An emergency stop button sits in a round dish in the back of a robot's thin plastic body, and this part holds it there and gives it the contrasting ground that ISO 13850 asks for. The dish has a flat floor 78 mm across with a 44 mm hole in its centre, and round that hole three M4 rivet nuts on a 30 mm radius, the first straight up, with heads 9 mm across and 1 mm proud. The button has a 22 mm threaded neck, a 40 mm head, a 29.5 mm collar and, behind, a ring nut and a contact block 29.5 mm square, which is 41.7 mm across its corners, with a bar 38 x 9.7 mm across its middle, which is 39.2 mm across its corners; people will hit it hard with the flat of the hand.

ISO 13850 wants a red button on yellow, so the plate is a yellow disc. It is laser-cut from 2 mm aluminium and powder-coated.

At 72 mm across it fills most of the dish's floor, and plenty of yellow shows round the 40 mm head. The centre hole is 22.3 mm for the button's neck. Three 4.5 mm holes match the rivet nuts. Screw heads on the 30 mm radius stay about 6 mm clear of the button's head, so a key reaches them.

A blow on the button goes through the plate into the three rivet nuts and not into the edge of the plastic hole. The button can also be fitted and wired to the plate on the bench, because its contacts pass through the 44 mm opening.

The part in CadQuery (millimetres):

```python
"""Stop plate. The yellow ground of the stop button, which is fitted to it on the bench."""

import cadquery as cq

HATCH_T = 2
STOP_PLATE_D, STOP_SCREW_R, STOP_HOLE = 72, 30, 22.3
CLEAR = {3: 3.4, 4: 4.5, 5: 5.5, 6: 6.6, 8: 9}

result = (
    cq.Workplane("XY")
    .circle(STOP_PLATE_D / 2)
    .circle(STOP_HOLE / 2)
    .polarArray(STOP_SCREW_R, 90, 360, 3)
    .circle(CLEAR[4] / 2)
    .extrude(HATCH_T)
)
```
